This is the face that users bolt their tools to at the end of a robot arm, to ISO 9409-1-40-4-M6, and 60 are made a year. It is fixed to the output hub of the last gear, whose front face is the datum: eight M5 bolts come forward through it on a 24 mm circle, with a 3 mm dowel on a 33 mm circle, and a 40 mm bearing bore stands 2 mm beyond it. A rubber lip seal for a 50 mm shaft runs 5 to 9 mm ahead, the fixed housing ends 10 mm ahead, and a sealed contact plug of 16 mm, 10 long, with a cable behind it, sits in the middle. The joints can load it with 120 N m of bending and 96 of torque, in rain and grit.

A seal lip rubs on this piece outdoors and tools go on and off its threads, so I use stainless 303, which also turns well. It is one turned part, 24 mm long, and its tool face stands 14 mm clear of the housing. Up to its rear spigot the outside is 50 mm: ISO face at the front, running surface for the seal behind.

A 2 mm spigot centres it in the bearing's bore. The eight M5 carry the torque by friction: 96 N m at 12 mm radius needs 6.7 kN from each, and a class 12.9 bolt gives over 10. The dowel only sets the angle.

At the front are the 25 mm recess, four M6 threads 9.8 mm deep and a 6 mm dowel hole. The plug's 16 mm seat lies behind the recess, and a 10 mm bore lets its cable out at the back.

CAD program (CadQuery, mm):

```python
"""Tool flange. ISO 9409-1-40-4-M6, in the J6 drive's frame."""

import math
import cadquery as cq

FLANGE_X = 174  # J5 to the tool flange
THREAD_PITCH = {2: 0.4, 2.5: 0.45, 3: 0.5, 4: 0.7, 5: 0.8, 6: 1, 8: 1.25, 10: 1.5}
LEAD_IN = 0.4  # chamfer on turned edges, bores and spigots
SLIP = 0.04  # a pilot is so much under its bore
BOSS_PCD, BOSS_SCREWS, BOSS_BOLT = 24, 8, 5
RACE_BORE = 40
DOWEL_PCD, DOWEL_ANGLE, DOWEL_D = 33, 22.5, 3  # circle, angle, diameter
HUB_FACE = 3  # the output hub ends so far behind the front face; the next link's spigot fills the rest of the bearing
J6_X = 153  # where the front face lies in its link
ISO_D, ISO_PCD, ISO_RECESS, ISO_DEPTH, ISO_DOWEL = 50, 40, 25, 4, 6  # ISO 9409-1-40-4-M6
CONTACTS_D, CONTACTS_PAD = 16, 10  # in the middle of the flange and of the tool


def sink(places, *profile):
    """Round holes to cut, one at each place; the profile is (radius, height) from the mouth down."""
    hole = cq.Workplane("XZ").polyline([(0, 0), *profile]).close().revolve(360, (0, 0, 0), (0, 1, 0)).val()
    return places.eachpoint(lambda place: hole.moved(place), useLocalCoordinates=True)


def tap(places, thread, depth):
    """Blind threads, drilled two pitches deeper."""
    core, end = (thread - THREAD_PITCH[thread]) / 2, depth + 2 * THREAD_PITCH[thread]
    return sink(places, (thread / 2, 0), (thread / 2, -depth), (core, -depth), (core, -end), (0, -end - core * math.tan(math.radians(20))))


def ream(places, d, depth):
    """Blind dowel holes, drilled on past the reamer."""
    core = round(d - 0.2, 1) / 2
    return sink(places, (d / 2, 0), (d / 2, -depth), (core, -depth), (core, -depth - 1), (0, -depth - 1 - core * math.tan(math.radians(20))))


face = J6_X - FLANGE_X
floor = face + ISO_DEPTH
pad = floor + CONTACTS_PAD
rim, spigot, bore = ISO_D / 2, (RACE_BORE - SLIP) / 2, 10 / 2
pocket, recess = CONTACTS_D / 2, ISO_RECESS / 2

flange = (
    cq.Workplane("XZ")
    .polyline([
        (rim - LEAD_IN, face), (rim, face + LEAD_IN),
        (rim, 1 - LEAD_IN), (rim - LEAD_IN, 1),
        (spigot, 1),
        (spigot, HUB_FACE - LEAD_IN), (spigot - LEAD_IN, HUB_FACE),
        (bore + LEAD_IN, HUB_FACE), (bore, HUB_FACE - LEAD_IN),
        (bore, pad + LEAD_IN), (bore + LEAD_IN, pad),
        (pocket, pad),
        (pocket, floor + LEAD_IN), (pocket + LEAD_IN, floor),
        (recess, floor),
        (recess, face + LEAD_IN), (recess + LEAD_IN, face),
    ])
    .close()
    .revolve(360, (0, 0, 0), (0, 1, 0))
)

hub_side = cq.Workplane("XY", origin=(0, 0, HUB_FACE))
tool_side = cq.Workplane(cq.Plane(origin=(0, 0, face), xDir=(1, 0, 0), normal=(0, 0, -1)))

flange = (
    flange
    .cut(tap(hub_side.polarArray(BOSS_PCD / 2, 0, 360, BOSS_SCREWS), BOSS_BOLT, 8.3))
    .cut(ream(hub_side.polarArray(DOWEL_PCD / 2, DOWEL_ANGLE, 360, 1), DOWEL_D, 6))
    .cut(tap(tool_side.polarArray(ISO_PCD / 2, 45, 360, 4), 6, 9.8))
    .cut(ream(tool_side.pushPoints([(ISO_PCD / 2, 0)]), ISO_DOWEL, 6))
)

result = flange
```
